- Closes the upper end of each handlebar on a cross trainer and stops the hand from sliding off.
- Bar: steel tube, 30 mm outside and 25.4 mm inside. Its end face is the datum.
- Two 8 mm holes face each other in the tube wall, centred 11 mm below the datum. They may be used to hold the part.
- A foam grip, 38 mm across, covers the bar and ends level with it. Its raw edge should be hidden.
- It is pushed on by hand, without tools or glue, and must not come off in use.
- Sweat, skin contact, knocks.
- Four per machine, 120,000 a year.

At 120,000 a year and with a push fit to make, this is an injection moulding in PP, which is tough and lets a snap flex.

The stem is 25.2 mm across and enters the tube by 18 mm. Two barbs, 4 mm wide, stand 0.8 mm proud of it and spring into the holes. Slits on both sides of each barb leave a tongue that can bend inward. The barbs' flat backs face the rim, so two slides in the mould form them.

The head widens to 55 mm, well past the 38 mm foam, as a stop for the hand. Its 43 mm neck comes down only to the bar's end. The foam ends level there and has no lap, and as the barbs have almost 0.5 mm of play in their holes, its raw edge can show, the more so if it is cut short. The foam's designer is therefore asked to make each grip 3 mm longer, to stand past the bar's end inside the neck, whose 39 mm bore has room for it. With the barbs' play taken up, 2.5 mm of lap is then left for a short cut. Until the grips are lengthened, the edge isn't surely hidden. A neck that reached down over the foam instead would stand in the way of the slides. A solid rim would sink as it cooled, so 14 pockets core it from below. The domed top is 2.5 mm thick. The mould parts at the rim, the widest place.

The model, in CadQuery:

```python
"""Grip plug."""

import cadquery as cq

BAR = 30
TUBE_WALL = 2.3
CAP_WALL = 2.5
PLUG_D = 55
PLUG_NECK = 43
PLUG_RIM = 20
PLUG_H = 33
PLUG_IN = 18
PLUG_POCKETS = 14
BARB = 0.8
BARB_W = 4
BARB_AT = 8


def outline(corners):
    """A polygon through corners (x, y) or (x, y, radius)."""
    points = [c[:2] for c in corners]
    sketch = cq.Sketch().polygon(points + points[:1])
    for x, y, r in (c for c in corners if len(c) > 2):
        sketch = sketch.vertices(cq.NearestToPointSelector((x, y, 0))).fillet(r).reset()
    return sketch


def turned(profile):
    """A profile of corners (r, z), revolved about Z."""
    return cq.Workplane("XZ").placeSketch(outline(profile)).revolve(360, (0, 0, 0), (0, 1, 0))


STEM_R = BAR / 2 - TUBE_WALL - 0.1

r, neck, rim = STEM_R, PLUG_NECK / 2, PLUG_D / 2
# the neck has room for foam that stands 3 mm past the bar's end
body = turned([(0, PLUG_H), (12, PLUG_H - 1, 30), (rim - 0.2, 25.5, 4), (rim, PLUG_RIM), (rim - 0.5, 16, 3), (neck + 0.5, 10, 5), (neck, 0),
               (neck - 2, 0), (neck - 2.5, 25.5), (r + 1.2, 28.3), (r + 0.9, 0), (r, 0), (r - 0.2, 1 - PLUG_IN), (r - 0.7, -PLUG_IN),
               (r - 1.7, -PLUG_IN), (r - 2.2, 29.2), (0, PLUG_H - CAP_WALL)])

barb = (
    cq.Workplane("XZ")
    .polyline([(r - 1, -BARB_AT - 5), (r - 0.2, -BARB_AT - 5), (r + BARB, -BARB_AT - 1), (r + BARB, -BARB_AT), (r - 1, -BARB_AT)])
    .close()
    .extrude(BARB_W / 2, both=True)
)

# slits let the barbs spring
slits = (
    cq.Workplane("XY", origin=(0, 0, -PLUG_IN))
    .rarray(1, BARB_W + 4, 1, 2)
    .rect(BAR, 2)
    .extrude(PLUG_IN + 6, taper=1)
)

# pockets under the rim
pockets = (
    cq.Workplane("XY", origin=(0, 0, 5))
    .polarArray(neck + 2.3, 0, 360, PLUG_POCKETS)
    .rect(3, 7.5)
    .extrude(17, taper=1)
)

result = body.union(barb).union(barb.mirror("YZ")).cut(slits).cut(pockets)
```
